Two small heater coils glow at about 700 °C close behind a painted steel panel. Something must keep their radiation off the paint. One per machine, 150 a year.

Sizes in mm, from the panel's middle line and the bench; depth from the panel's rear face:

- Coils: 9 in diameter, lying level from x -20 to 20, at z 367 and 399, axes 15 behind the panel. Each takes 65 W for about 30 s; they take turns.
- Four ceramic posts carry the coils, at x ±22 and the same heights. M3 screws come through the panel into the posts.
- Tube elbows begin at x ±49.
- The panel lies on the front of a bulkhead and covers its window, which spans x ±70 and z 324 to 421. The panel is drawn off forward, and this part comes with it through the window.

Bright aluminium reflects most infrared, so a plain sheet does the job. Of 65 W about half goes toward the panel; at about a tenth absorbed, the sheet takes in some 3 W for half a minute. Paint or anodising would absorb far more, so the surface is left bare.

The sheet is 5052, 1 mm thick, laser cut and flat. It lies between the panel and the posts' feet, held by the same four screws through 3.4 mm holes, so it needs no fixings of its own.

It is 88 x 72 mm. The width reaches 24 mm past each coil end, to catch slanting rays, and stops 5 mm before the elbows. In height it runs from z 346 to 418, about 20 mm beyond the coils' axes. That leaves 3 mm to the window's top edge, and the 3 mm corner radii help it through without catching.

The model, in CadQuery:

```python
"""Reflector. Bright, under the heaters' posts: it keeps the coils' glow off the painted panel.

x and z are measured as in the brief; y runs backward, and the panel's rear face is at y 62."""

import cadquery as cq

CLEAR = {2.5: 2.9, 3: 3.4, 4: 4.5, 5: 5.5}
BULKHEAD_Y = 62
TRAP_ROWS = (399, 367, 335)
SUPPORT_Z = (18, 26)
REFLECTOR_T, REFLECTOR_HALF, REFLECTOR_Z = 1, 44, (346, 418)


def both(size, middle=0):
    return (middle - size, middle + size)


SUPPORT_SCREWS = [(x, z) for x in both(sum(SUPPORT_Z) / 2) for z in TRAP_ROWS[:2]]

reflector = (
    cq.Workplane("XZ", origin=(0, BULKHEAD_Y, 0))
    .moveTo(0, sum(REFLECTOR_Z) / 2)
    .rect(2 * REFLECTOR_HALF, REFLECTOR_Z[1] - REFLECTOR_Z[0])
    .extrude(-REFLECTOR_T)
    .edges("|Y")
    .fillet(3)
    .pushPoints(SUPPORT_SCREWS)
    .circle(CLEAR[3] / 2)
    .cutBlind(-REFLECTOR_T)
)

result = reflector
```
